The cover over a timing-belt drive has a flat face and a side wall. This part is half of that wall, and a second one, turned end for end, makes the other half.

- The two pulley axes are 411.9 mm apart.
- Largest turning diameter: 107.5 mm at the large pulley, 92.2 mm at the small one, which also shifts 6 mm either way for tensioning.
- Cover face: 2 mm steel sheet, its edge 62 mm from both axes, with straight sides between.
- Back plate: fixed, 5 mm thick, its edge 59 mm from both axes. The wall must lap the whole of this edge and lift off it.
- From the back plate's far side to the inside of the cover face: 47 mm.
- In the line's direction, the next conveyor stands 82 mm from the large pulley's axis.
- No gap for a 12 mm test finger.
- Make 400 a year.

The wall follows a long loop with two round ends. Cut at the middle, it becomes two equal U-shaped strips, and one part number serves both ends. An open U also comes freely off the bending roll, which a closed loop would surround.

Each strip is 2 mm DC01, a soft sheet that rolls easily, 47 mm wide and about 603 mm long when flat: two legs of 206 mm and a half circle of π × 61 = 192 mm. Each leg stops 0.1 mm short of the middle, so the halves meet without forcing.

The outside radius is 62 mm, flush with the cover face for the weld. The inside radius of 60 mm leaves 1 mm round the back plate and 6 mm to the large pulley's flange. Toward the next conveyor 20 mm remains.

The full 47 mm width covers the back plate's 5 mm edge. The cover is powder coated after welding.

The part in FreeCAD (millimetres):

```python
"""Drive guard rim."""

import math
import FreeCAD as App
import Part
from FreeCAD import Vector

TOOTH_PITCH, BIG_TEETH, SMALL_TEETH, BELT_TEETH = 8, 40, 34, 140
TIMING_SPAN, TIMING_STEP = TOOTH_PITCH * (2 * BELT_TEETH - BIG_TEETH - SMALL_TEETH) / 4, TOOTH_PITCH * (BIG_TEETH - SMALL_TEETH) / math.tau
TIMING_CENTRES = (TIMING_SPAN + math.sqrt(TIMING_SPAN ** 2 - 2 * TIMING_STEP ** 2)) / 2
HOOD_T = 2
HOOD_R = 62
HOOD_DEEP = 47


def block(x, y, z):
    """A box between two values on each axis."""
    return Part.makeBox(x[1] - x[0], y[1] - y[0], z[1] - z[0], Vector(x[0], y[0], z[0]))


def hood_outline(radius, low, high):
    """From the large pulley's axis along x to the small one's."""
    a = Vector(0, -radius, low)
    b = Vector(TIMING_CENTRES, -radius, low)
    c = Vector(TIMING_CENTRES, radius, low)
    d = Vector(0, radius, low)
    outline = Part.Wire([
        Part.LineSegment(a, b).toShape(),
        Part.Arc(b, Vector(TIMING_CENTRES + radius, 0, low), c).toShape(),
        Part.LineSegment(c, d).toShape(),
        Part.Arc(d, Vector(-radius, 0, low), a).toShape(),
    ])
    return Part.Face(outline).extrude(Vector(0, 0, high - low))


rim = hood_outline(HOOD_R, 0, HOOD_DEEP)
rim = rim.cut(hood_outline(HOOD_R - HOOD_T, 0, HOOD_DEEP))
rim = rim.cut(block((TIMING_CENTRES / 2 - 0.1, TIMING_CENTRES + HOOD_R), (-HOOD_R, HOOD_R), (0, HOOD_DEEP)))  # two halves meet at the middle

result = rim
Part.show(result)
```
